With this dial a fitter sets a breaker's trip current by screwdriver, from 14 to 20 A. It does so by shifting the pivot of a compensator. Measure from the dial's axis and forward from a steel plate; angles run anticlockwise from the right, seen from the front.

- Plate: 1 mm thick, hole 2.65 mm. Levers move 0.1 mm behind it.
- Compensator: bore 3.75 mm, 0.75 to 6.5 mm ahead. Its centre lies 0.4 mm off the axis, at 48° for 20 A and 198° for 14 A. It is fitted before the dial.
- Cover: hole 7.6 mm, 9 to 11 mm ahead. Two stops lie 5.4 to 6.6 mm from the axis and 6.6 to 9.5 mm ahead, their faces 1.05 mm outside the lines at 15° and 165°. The scale has 20 A at 180° and 14 A at 330°.
- O-ring 7.5 x 1.5 mm, behind the cover, to hold the setting.

Allow 5 N sideways, in air from -20 to +60 °C. We need 300,000 a year.

The setting depends on a pivot that moves by tenths of a millimetre, so I make journals, eccentric and pointer in one moulding. PBT-GF30 takes up little moisture and keeps its size.

An eccentric with 0.4 mm throw, turned 150°, shifts the pivot by 2 x 0.4 x sin 75° = 0.77 mm. It is 3.6 mm in diameter. On its thin side it still covers the 2.5 mm spindle by 1.8 - 0.4 - 1.25 = 0.15 mm, so the whole stem drops through the compensator's bore.

The spindle runs in the plate and a 7.4 mm journal in the cover, which supports the eccentric from both ends. Between them a 10.4 mm flange keeps the compensator down, with a gap of 0.1 mm above its bore. It leaves 1.25 mm for the 1.5 mm O-ring, whose squeeze gives the friction.

A lug 2 mm wide on the flange meets the stops at 14 and 20 A. The screwdriver slot ends in an arrowhead that points to the scale, and the dial's face lies 1.3 mm below the cover's, out of the way of knocks.

CAD program (CadQuery, mm):

```python
"""Dial. Z points forward, and the plate's front face lies at Z = 73."""

from math import cos, radians, sin
import cadquery as cq

FACE = 84
DIAL_THROW = 0.4
DIAL_FLANGE = (79.6, 80.75)
FRONT_Z = 72
FRAME_T = 1
FRAME_TOP = FRONT_Z + FRAME_T
SPINDLE_D = 2.5


def polar(r, angle):
    return (r * cos(radians(angle)), r * sin(radians(angle)))


ECCENTRIC = polar(DIAL_THROW, 48)


def disc(d, z0, z1, at=(0, 0)):
    """A round boss along Z."""
    return cq.Workplane("XY", origin=(0, 0, z0)).moveTo(*at).circle(d / 2).extrude(z1 - z0)


low, high = DIAL_FLANGE
top = FACE - 1.3

tab = (
    cq.Workplane("XY", origin=(0, 0, low))
    .moveTo((4 + 6.4) / 2, 0)
    .rect(6.4 - 4, 2)
    .extrude(high - low)
    .rotate((0, 0, 0), (0, 0, 1), 15)
)

# screwdriver slot with a pointer
arrow = (
    cq.Workplane("XY", origin=(0, 0, top))
    .polyline([(2.6, -0.5), (2.6, 0.5), (-1, 0.5), (-1, 1.4), (-3, 0), (-1, -1.4), (-1, -0.5)])
    .close()
    .extrude(-1)
)

result = (
    disc(SPINDLE_D, FRONT_Z + 0.05, FRAME_TOP)
    .union(disc(3.6, FRAME_TOP, low, ECCENTRIC))  # the eccentric is the compensator's pivot; drawn at 20 A
    .union(disc(10.4, low, high))
    .union(tab)
    .union(disc(7.4, high, top))
    .cut(arrow)
)
```
